Two O-rings seal a sliding 4.75 mm stick in a vacuum feedthrough. A nut holds them in place through this small pusher.

Heights are from the rim of the seal seat:
- Seat: 7.2 mm bore, 5.5 mm deep, ending in a 118 degree cone. It holds both O-rings, 4.5 mm bore and 1.5 mm cord.
- Screwed home, the nut's inner face stands 2.9 mm above the rim. The room inside the nut is 9.3 mm wide.
- With the nut home, the rubber should fill 80 to 90% of the space left, and the pusher must not jam on the rim.
- The stick slides and spins by hand, and must not rub hard on the pusher.
- It must lift out easily when the seals are changed.
- Room air, a little vacuum grease.
- 50 pieces a year.

The nut stops at a fixed height, so this part's length alone decides how much room the O-rings keep. It is 5.5 mm long overall. Its nose then reaches 2.6 mm into the seat and leaves 2.9 mm at the wall. With the cones at both ends that is about 78 mm³ for 66 mm³ of rubber, or 85% full.

The nose is 7.1 mm wide, a free fit in the seat. A flange 8.8 mm wide and 2.6 mm thick spreads the nut's push and gives fingers an edge to lift. It stays 0.3 mm off the rim, so the rim never takes the load.

The 4.9 mm bore clears the stick. A drill's point sinks a 118 degree cone into the nose, matching the seat's floor, and wedges the upper O-ring onto the stick. It is turned from brass bar, which is kind to the stick if they touch.

CAD program (OpenSCAD, mm):

```openscad
// Follower, the pusher. z = 0 is the end of its nose, 2.6 mm below the seat's rim with the nut home; z rises towards the nut.

$fn = 96;

SMALL_EDGE = 0.3;
PACKING_CONE = 31;
FOLLOWER_D = 7.1;
FOLLOWER_H = 5.5;
FOLLOWER_BORE = 4.9;
FLANGE_D = 8.8;
FLANGE_T = 2.6;
PACKING_SLOPE = tan(PACKING_CONE) / 2;
FOLLOWER_CONE_D = FOLLOWER_D - 2 * SMALL_EDGE;
EPS = 0.01;

module disc(d, z0, z1) {
    translate([0, 0, z0])
        cylinder(d = d, h = z1 - z0);
}

module taper(d0, d1, z0, z1) {
    translate([0, 0, z0])
        cylinder(d1 = d0, d2 = d1, h = z1 - z0);
}

module follower() {
    difference() {
        union() {
            disc(FOLLOWER_D, 0, FOLLOWER_H);
            disc(FLANGE_D, FOLLOWER_H - FLANGE_T, FOLLOWER_H);
        }
        disc(FOLLOWER_BORE, -EPS, FOLLOWER_H + EPS);
        taper(FOLLOWER_CONE_D + EPS / PACKING_SLOPE, 0,
              -EPS, FOLLOWER_CONE_D * PACKING_SLOPE);  // wedges the O-ring onto the stick
    }
}

follower();
```
